The debris basket of a pool robot has a hinged lid, which the owner opens with a wet thumb after lifting the unit out. Design the catch that holds it shut. Quantity: 30,000 a year.

Datum: pivot axis along x, y rearward toward the basket, z up.

- Pivot: a 3 mm pin between lugs whose inner faces are 49.6 mm apart.
- The lid's edge to be caught lies at y = 1.5, upper face at z = 18.8, in a slot 33 mm wide that runs forward to y = -7.
- A tongue of the basket, 26 mm wide, ends at y = 1.25, from z = 13.5 to 16. It can serve as a stop.
- The basket's wall stands at about y = 10.7. A spring, 5.9 mm outside and 4.7 mm inside, stands on it at z = -14, 9.4 mm long with the catch shut. It pushes with 6.5 N.
- Nothing may stand further forward than y = -12.
- Lid load 10 N. Closing the lid must engage it.
- Chlorinated water.

It is a lever: thumb below the pivot, barb above. Acetal springs and slides on the steel pin; how long it stands the pool's chlorine has to be tested. It is injection moulded and parted through the pivot, where two pins form the 3.3 mm bore.

The barb is 28 mm wide and overlaps the lid's edge by 2.5 mm, with 0.2 mm of play above it. Its sloped top lets the closing lid push it aside. A 13° press moves it 19 × sin 13° = 4.3 mm, so it comes free.

The button is 26 mm across, 32 mm below the pivot. The thumb needs 6.5 × 14/32 = 2.8 N to start, and somewhat more as the spring shortens. Pressed home, the button's rim meets the basket's wall, which spares the spring.

The plate is 2.5 mm thick. Four ribs stiffen the arm between pivot and button. A 49 mm barrel fills the space between the lugs and keeps the lever from skewing. A 4 mm peg holds the spring.

CAD program (FreeCAD, mm):

```python
"""Latch."""

import math
import FreeCAD as App
import Part
from FreeCAD import Vector

DECK_Z = 162
LATCH_Z = 143
LATCH_HALF = 24.5
LATCH_WEB = 1.25
BUTTON_D, BUTTON_DOWN, SPRING_DOWN = 26, 32, 14


def outline(corners, depth, radius=0, inset=0.0):
    """A closed rectangular wire at y = -depth, moved inward by inset."""
    u0, u1, v0, v1 = corners
    u0, u1, v0, v1 = u0 + inset, u1 - inset, v0 + inset, v1 - inset
    y = -depth
    if not radius:
        return Part.makePolygon([Vector(u0, y, v0), Vector(u1, y, v0), Vector(u1, y, v1), Vector(u0, y, v1), Vector(u0, y, v0)])
    r = radius - inset
    m = r * (1 - math.sqrt(0.5))
    bends = [
        (Vector(u0, y, v0 + r), Vector(u0 + m, y, v0 + m), Vector(u0 + r, y, v0)),
        (Vector(u1 - r, y, v0), Vector(u1 - m, y, v0 + m), Vector(u1, y, v0 + r)),
        (Vector(u1, y, v1 - r), Vector(u1 - m, y, v1 - m), Vector(u1 - r, y, v1)),
        (Vector(u0 + r, y, v1), Vector(u0 + m, y, v1 - m), Vector(u0, y, v1 - r)),
    ]
    edges = []
    for bend, after in zip(bends, bends[1:] + bends[:1]):
        edges += [Part.Arc(*bend).toShape(), Part.LineSegment(bend[2], after[0]).toShape()]
    return Part.Wire(edges)


def drafted(corners, start, end, draft=1.0, radius=0):
    """A rectangle extruded along -y from start to end; it narrows toward end by the draft."""
    if not draft:
        return Part.Face(outline(corners, start, radius)).extrude(Vector(0, start - end, 0))
    inset = abs(end - start) * math.tan(math.radians(draft))
    return Part.makeLoft([outline(corners, start, radius), outline(corners, end, radius, inset)], True, True)


def cone(d, start, end, draft=1.0, z=0):
    """A round boss or hole along -y, of diameter d at start, which narrows toward end."""
    height = abs(end - start)
    return Part.makeCone(d / 2, d / 2 - height * math.tan(math.radians(draft)), height,
                         Vector(0, -start, z), Vector(0, math.copysign(1, start - end), 0))


def make_latch():
    """About its pivot; -y is the side that the hand works: the thumb presses the button, and the barb swings out, off the lid."""
    catch = DECK_Z - LATCH_Z

    pivot = Part.makeCylinder(7.4 / 2, 2 * LATCH_HALF, Vector(-LATCH_HALF, 0, 0), Vector(1, 0, 0))
    latch = pivot.rotated(Vector(0, 0, 0), Vector(1, 0, 0), -90)
    web = drafted((-15, 15, 0, catch + 5), -LATCH_WEB, LATCH_WEB, 0, 1)

    # barb with its lead-in
    profile = [(1, catch), (4, catch), (4, catch + 1), (1, catch + 5), (1, catch)]
    barb = Part.Face(Part.makePolygon([Vector(-14, y, z) for y, z in profile])).extrude(Vector(28, 0, 0))

    stem = drafted((-11, 11, -24, 0), -LATCH_WEB, LATCH_WEB, 0)
    ribs = [drafted((x - 0.8, x + 0.8, -22, -2), LATCH_WEB, 5, 2) for x in (-10.2, -3.4, 3.4, 10.2)]
    boss = cone(17, 0, 5.6, 2)  # boss on the pivot
    for shape in [web, barb, stem] + ribs + [boss]:
        latch = latch.fuse(shape).removeSplitter()

    grooves = [Part.makeBox(11, 1, 1.2, Vector(-5.5, -6, z - 0.6)) for z in (-3, 0, 3)]
    pockets = [drafted((-5, 5, min(z, z * 1.6), max(z, z * 1.6)), -1.75, 3.2, 1, 0.5) for z in (-4, 4)]
    for shape in grooves + pockets:
        latch = latch.cut(shape)

    button = cone(BUTTON_D, 0, 8, 3, -BUTTON_DOWN)
    button = button.makeChamfer(1.2, [e for e in button.Edges if abs(e.CenterOfMass.y + 8) < 0.01])
    rim = cone(BUTTON_D, 0, -1.15, 1, -BUTTON_DOWN)  # pressed home, its rim meets the basket's wall
    latch = latch.fuse(button).removeSplitter()
    latch = latch.fuse(rim).removeSplitter()
    latch = latch.cut(cone(BUTTON_D - 4.6, -2, 5.8, 2, -BUTTON_DOWN))

    latch = latch.fuse(cone(4, -1, -3.8, 1, -SPRING_DOWN)).removeSplitter()  # the spring's peg
    latch = latch.cut(Part.makeCylinder(3.3 / 2, 60, Vector(-30, 0, 0), Vector(1, 0, 0)))
    return latch.removeSplitter()


result = make_latch()
Part.show(result)
```
